Air jets in a cleanroom cabin come from balls that are aimed by hand. This part is the visible recess round a ball, and holds it from the front. Depths are from the wall panel's face, inward.

- Panel: 1 mm sheet with a 144 mm hole, whose edge must be covered.
- Ball: 70 mm in diameter, its centre 40 mm deep, with a spout that ends level with the panel's face. Outside, the spout is 35.6 mm across at its end and widens to 47.7 mm at 13.8 mm deep. It tilts 30 degrees any way and must be stopped there; fingers need room round it.
- A silicone ring, 80 mm outside, holds the ball. Its front face lies 30 mm deep and bears on the back of this part.
- Behind, a cup closes the socket and is drawn forward by three M4 fixings on a 92 mm circle.
- Air behind the panel pushes outward: 375 Pa x 0.0163 m² = 6 N.
- It is wiped with 70% isopropanol, so no corners that hold dirt.
- 4,800 a year.

With 4,800 a year, drawing tools are worth having, and a drawn dish has no seams to clean. It starts as a disc of 0.8 mm 304, is drawn, pierced and then polished. The steel stands isopropanol without a coating.

The rim is 162 mm across and covers the edge of the 144 mm hole by 9 mm all round. It stands only 0.8 mm proud of the panel.

Measured outside, the recess narrows from 138 to 126 mm over its 30 mm depth. That leaves fingers room beside the spout, and the sloping wall comes off the punch easily. The bend at the bottom has a radius of 14 mm on the visible side, so a cloth reaches everywhere but the slit round the ball. That is 0.2 to 0.5 mm wide and 0.8 mm deep, down to the silicone ring; it can hold dirt, and can be cleaned only with the ball taken out. There the part misses the brief. The silicone ring must get a lip 0.8 mm high that fills the slit, flush with the visible side of the floor. From about 28 degrees on the spout squeezes this lip, so the stop at 30 degrees must be tried with it.

The back of the floor lies 30 mm deep, where the silicone ring bears. Its hole is 67.5 mm: the 70 mm ball cannot come through, but where it passes the floor it is only 67.1 mm across and does not rub. The same edge stops the spout at 30 degrees. Outside the silicone ring the floor stays flat to about 102 mm, enough for three weld studs on 92 mm.

The model, in OpenSCAD:

```openscad
// Nozzle dish.

$fn = 240;

NOZZLE_T = 0.8;
DISH_D = 162;
DISH_MOUTH = 138;
DISH_FLOOR = 126;
DISH_DEPTH = 30;
DRAW_RADIUS = 4;
BOWL_RADIUS = 14;
SOCKET_HOLE = 67.5;
DISH_SECTION = [
    [DISH_D / 2, 0],
    [DISH_MOUTH / 2, 0, DRAW_RADIUS],
    [DISH_FLOOR / 2, DISH_DEPTH, BOWL_RADIUS],
    [SOCKET_HOLE / 2, DISH_DEPTH]
];
BEND_STEPS = 24;

function xy(p) = [p[0], p[1]];
function way(a, b) = (xy(b) - xy(a)) / norm(xy(b) - xy(a));
function left(v) = [-v[1], v[0]];

// The arc round corner b, at a distance s to the left of the face.
function bend(a, b, c, t, s) =
    let (
        u = way(a, b),
        w = way(b, c),
        turn = sign(cross(u, w)),
        r = turn > 0 ? b[2] + t : b[2],
        centre = xy(b) + turn * r * (left(u) + left(w)) / (1 + u * w),
        start = atan2(u[1], u[0]),
        sweep = turn * acos(u * w)
    )
    [for (i = [0 : BEND_STEPS])
        let (angle = start + sweep * i / BEND_STEPS)
        centre - (turn * r - s) * [-sin(angle), cos(angle)]];

// One side of the sheet, at a distance s to the left of the face.
function side(points, t, s) =
    let (n = len(points))
    [
        xy(points[0]) + s * left(way(points[0], points[1])),
        for (i = [1 : n - 2])
            each bend(points[i - 1], points[i], points[i + 1], t, s),
        xy(points[n - 1]) + s * left(way(points[n - 2], points[n - 1]))
    ];

// A folded sheet seen end on. The points run along one face with the metal on
// their left; a third number is the inside radius of the bend.
module folded(points, t) {
    face = side(points, t, 0);
    other = side(points, t, t);
    polygon(concat(face, [for (i = [len(other) - 1 : -1 : 0]) other[i]]));
}

module dish() {
    rotate_extrude()
        folded(DISH_SECTION, NOZZLE_T);
}

dish();
```
